A robot shows where it is going with a glowing band round its corners, and this cover belongs on the left of each end. It follows the robot's outline, 1280 mm long and 800 mm wide about its middle, from 305 mm ahead of the robot's middle, round a corner of R130, to 313 mm left of the centre line on an end of R700. The body shell leaves it a slot from 61 to 87 mm above the floor. It rests on two pillars with M4 threads, their tops 61 mm above the floor, at 330 mm ahead and 384 mm left, and at 527 mm ahead and 346 mm left. A flexible light strip, 12 mm high and 4 mm thick, has to be held upright behind the face. Feet and trolleys will knock it. Output is 600 a year.

The cover needs a face that light passes through, a place to screw it down and a backing for the strip. Polycarbonate stands the knocks, and one injection moulding gives all three along a curve of about 300 mm.

The section stays the same all the way round. A 2.5 mm floor sits on the pillars and has two 4.5 mm holes. The face stands 6 mm outside the robot's outline and tapers from 3.5 mm at the floor to 2.6 mm at the top. Behind it a rib, 2 mm at its foot, reaches 80.5 mm above the floor and takes the strip on its outer side, with some 3.5 mm of air before the face.

Face, rib and holes all point upward with about 1 degree or more of taper on the walls, so a plain two-part mould opens without slides. The top ends at 86.5 mm, half a millimetre under the shell.

The model, in CadQuery:

```python
"""Left lens."""

from math import asin, cos, degrees, radians, sin
import cadquery as cq

LENGTH = 1280
WIDTH = 800
END_R, CORNER_R = 700, 130
END_X = END_R - LENGTH / 2  # centre of the front arc
CORNER_Y = WIDTH / 2 - CORNER_R
END_ANGLE = degrees(asin(CORNER_Y / (END_R - CORNER_R)))
CORNER_X = (END_R - CORNER_R) * cos(radians(END_ANGLE)) - END_X
CLEARANCE = {3: 3.4, 4: 4.5, 5: 5.5, 6: 6.6, 8: 9, 10: 11}
SHELL_Z = 61
MOUTH_W = 626
TRIM_R = 6.5
LIGHT_X = 305
LIGHT_TOP = 87
LIGHT_OUT = 6
MOULD_T, MOULD_FILLET = 2.5, 0.6
LIGHT_ANGLE = degrees(asin(MOUTH_W / 2 / (END_R + LIGHT_OUT)))
LENS_RIB_IN, LENS_SCREW_IN, LENS_IN = 5, 16, 22
LENS_SCREW_ANGLE = 222


def polar(r, angle, centre=(0, 0)):
    return centre[0] + r * cos(radians(angle)), centre[1] + r * sin(radians(angle))


def light_line(x, angle):
    """The outline round the front left corner."""
    corner, end = (-CORNER_X, -CORNER_Y), (END_X, 0)
    return (
        cq.Workplane("XY")
        .moveTo(-x, -WIDTH / 2)
        .lineTo(-CORNER_X, -WIDTH / 2)
        .threePointArc(polar(CORNER_R, (270 + 180 + END_ANGLE) / 2, corner), polar(END_R, 180 + END_ANGLE, end))
        .threePointArc(polar(END_R, 180 + (END_ANGLE + angle) / 2, end), polar(END_R, 180 + angle, end))
        .wire()
    )


def rim_plane(x):
    """Sections that run along the outline are drawn here, as (inset, z)."""
    return cq.Plane(origin=(-x, -WIDTH / 2, 0), xDir=(0, 1, 0), normal=(1, 0, 0))


LENS_SCREWS = [(-LIGHT_X - 25, LENS_SCREW_IN - WIDTH / 2), polar(CORNER_R - LENS_SCREW_IN, LENS_SCREW_ANGLE, (-CORNER_X, -CORNER_Y))]


def make_left_lens():
    """Corner light: a curved face, a floor, and a rib that carries the LED strip."""
    path, top, face = light_line(LIGHT_X + 0.5, LIGHT_ANGLE), LIGHT_TOP - 0.5, -LIGHT_OUT
    deck = SHELL_Z + MOULD_T
    section = (
        cq.Sketch()
        .polygon([(face, SHELL_Z), (LENS_IN, SHELL_Z), (LENS_IN, deck), (LENS_RIB_IN + 2, deck), (LENS_RIB_IN + 1.7, top - 6), (LENS_RIB_IN + 0.3, top - 6), (LENS_RIB_IN, deck),
                  (face + 3.6, deck), (face + 3.2, top), (face + 0.6, top), (face, SHELL_Z)])
        .vertices(cq.selectors.BoxSelector((face, deck - 0.01, -1), (LENS_SCREW_IN, deck + 0.01, 1)))
        .fillet(MOULD_FILLET)
    )
    trim = (
        cq.Workplane("XZ")
        .moveTo(-LIGHT_X - 0.5 - LENGTH / 4, top / 2 + 0.1)
        .rect(LENGTH / 2, top)
        .extrude(WIDTH)
        .edges("|Y")
        .fillet(TRIM_R)
    )
    return (
        cq.Workplane(rim_plane(LIGHT_X + 0.5))
        .placeSketch(section)
        .sweep(path)
        .intersect(trim)
        .copyWorkplane(cq.Workplane("XY", origin=(0, 0, deck)))
        .pushPoints(LENS_SCREWS)
        .hole(CLEARANCE[4])
    )


result = make_left_lens()
```
